A ring of LEDs round a downward-looking lens must also be the first thing to touch a part that stands too high, and then give way upward by 5 mm. Heights count from the lens's front, and angles anticlockwise from the right, seen from above. The lens is 34 mm in diameter. A clamp's underside at 79 mm is the upper stop, and two shoulder screws with M3 threads hang from it on a 44 mm circle, at 145 and 325 degrees, their shoulders ending at 74 mm. An inductive switch looks inward from 26 mm off the axis, at 32 degrees and between 71 and 79 mm, and must see metal rise. A cover leaves a slot 52 mm wide round the axis at 66 to 68 mm. The housing carries a board, 84 mm across and 1.6 mm thick, with four M2.5 screws evenly on a 72 mm circle, the first at 67.5 degrees, and a plug on its back 34 mm off the axis at 90 degrees, and a diffuser 87.6 mm across and 2 mm thick. 60 a year.

Nearly every surface here is round about the lens, so I turn it from 6061 and anodise it black against stray light.

The body is 92 mm across and runs from 5 mm below the lens front to 31 mm above it. The rim therefore meets a broad obstacle first, and after the full 5 mm of lift it is just level with the lens. A part narrower than the 35 mm holes in board and diffuser can still come up inside the ring and touch the lens first, unseen by the switch. The lens looks through these holes, so no shape of the housing can close them, and for such parts the need isn't met. A 2 mm glass window in the diffuser would meet it, with the rim at least 3 mm lower to keep the travel. But the window would tilt with the housing, which has 0.1 mm of play in 61.5 mm of bore, and glass shifts the picture by 0.34 of its thickness times the tilt: up to 2 x 0.34 x 0.1 / 61.5 = 0.0011 mm either way. The lead engineer must choose between that error and an open ring. The housing is drawn for the open ring, with which the measuring program must keep the lens above such parts. A neck 50 mm across passes the cover's slot with 1 mm to spare each side and ends at 74 mm, which leaves the 5 mm of travel. It also stands 1 mm from the switch. The 34.1 mm bore slides on the lens.

With board and diffuser the housing weighs about 0.47 kg, so 4.6 N on the axis lifts it. A touch at the rim, 46 mm out, also tips it in its 61.5 mm of bore: with a friction of 0.3 it takes 4.6 / (1 - 2 x 0.3 x 46 / 61.5) = 8.3 N, and the housing would jam only above 0.67. Its own weight brings it back, and no spring is needed.

From below, an 85 mm recess takes the board, and an 88 mm step, 3 mm deep, lets the diffuser sit 1 mm inside the rim. A 16 mm hole passes the plug.

The part in build123d (millimetres):

```python
"""Ring light housing."""

import math
from types import SimpleNamespace as Sizes
from build123d import *

UP = (0, 0, 1)
DOWN = (0, 0, -1)
CUT = Mode.SUBTRACT
HEAD_X = -156
LEG_H = 430
GRANITE_H = 220
GLASS_TOP = 210
BEAM_Y = 20
WORKING_DISTANCE, OPTIC_Y = 90, -192
RING_D, RING_LOW, RING_TOP, NECK_D = 92, -5, 31, 50
NECK_TOP = 74
NECK_BORE = 34.1
HANGER_CIRCLE = 44
RING_BOARD_D = 84
RING_SEAT = 12
RING_PLUG_Y = 34
BOARD_T = 1.6
METRIC = {2.5: (0.45, 2.9, 4.5, 2, 5), 3: (0.5, 3.4, 5.5, 2.5, 6.5), 4: (0.7, 4.5, 7, 3, 7.5), 5: (0.8, 5.5, 8.5, 4, 9.5),
          6: (1, 6.6, 10, 5, 11), 8: (1.25, 9, 13, 6, 14.5), 10: (1.5, 11, 16, 8, 17.5), 24: (3, 26, 36, 19, 40)}
DRILL_POINT = 140


def frame(origin, z=UP, x=None):
    return Plane(origin, x_dir=x, z_dir=z).location


def ring_of(d, angles, z):
    return [(d / 2 * math.cos(math.radians(a)), d / 2 * math.sin(math.radians(a)), z) for a in angles]


CORNERS = (45, 135, 225, 315)
TABLE = Pos(0, 0, LEG_H + GRANITE_H)
OPTIC = TABLE * Pos(HEAD_X, BEAM_Y + OPTIC_Y, GLASS_TOP + WORKING_DISTANCE)


def screws(d, length, grip, at, points, out, sink=0, head="Cap"):
    """Screws whose tapped holes open at the points. Their heads lie a grip further out, in counterbores of depth sink."""
    mouths = [a * frame(p, out) for a in (at if isinstance(at, list) else [at]) for p in points]
    return Sizes(d=d, length=length, grip=grip, sink=sink, head=head, mouths=mouths, depth=math.ceil(length - grip + 2 * METRIC[d][0]))


RING_BOARD_SCREWS = screws(2.5, 6, BOARD_T, OPTIC, ring_of(72, [a + 22.5 for a in CORNERS], RING_SEAT), DOWN)
HANGERS = screws(3, 7, 0, OPTIC, ring_of(HANGER_CIRCLE, (145, 325), NECK_TOP), UP)  # steel, so they stand away from the guard switch


def rod(d, z0, z1, places=(Location(),), mode=Mode.ADD):
    with Locations(*[at * Pos(0, 0, (z0 + z1) / 2) for at in places]):
        Cylinder(d / 2, abs(z1 - z0), mode=mode)


def outline(plane, corners):
    """A closed sketch through corners (u, v) or (u, v, radius)."""
    area = sum(a[0] * b[1] - a[1] * b[0] for a, b in zip(corners, [*corners[1:], corners[0]]))
    with BuildSketch(plane) as sketch:
        Polygon(*[c[:2] for c in corners[::1 if area > 0 else -1]], align=None)
        for u, v, *radius in corners:
            if radius:
                fillet(sketch.vertices().sort_by_distance((u, v, 0))[0], radius[0])
    return sketch.sketch


def turned(profile, mode=Mode.ADD):
    """Revolves corners (diameter, z) or (diameter, z, radius) about Z."""
    revolve(outline(Plane.XZ, [(c[0] / 2, *c[1:]) for c in profile]), Axis.Z, mode=mode)


def local(at, places):
    return [at.inverse() * p for p in places]


def drilled(d, depth, mouths):
    rod(d, -depth, 0, mouths, CUT)
    with Locations(*[m * Pos(0, 0, -depth) * Rot(180, 0, 0) for m in mouths]):
        Cone(d / 2, 0, d / 2 / math.tan(math.radians(DRILL_POINT / 2)), align=(Align.CENTER, Align.CENTER, Align.MIN), mode=CUT)


def tap_blind(at, *patterns):
    for p in patterns:
        pitch = METRIC[p.d][0]
        drilled(p.d - pitch, p.depth + math.ceil(2.5 * pitch), local(at, p.mouths))
        rod(p.d, -p.depth, 0, local(at, p.mouths), CUT)


bore = RING_BOARD_D + 1
with BuildPart() as housing:
    turned([(bore + 3, RING_LOW), (RING_D, RING_LOW), (RING_D, RING_TOP - 3), (RING_D - 6, RING_TOP), (NECK_D, RING_TOP), (NECK_D, NECK_TOP), (NECK_BORE + 1, NECK_TOP),
            (NECK_BORE, NECK_TOP - 0.5), (NECK_BORE, RING_SEAT), (bore, RING_SEAT), (bore, RING_LOW + 3), (bore + 3, RING_LOW + 3)])
    rod(16, RING_SEAT, RING_TOP, [Pos(0, RING_PLUG_Y, 0)], CUT)
    tap_blind(OPTIC, RING_BOARD_SCREWS, HANGERS)

result = housing.part
```
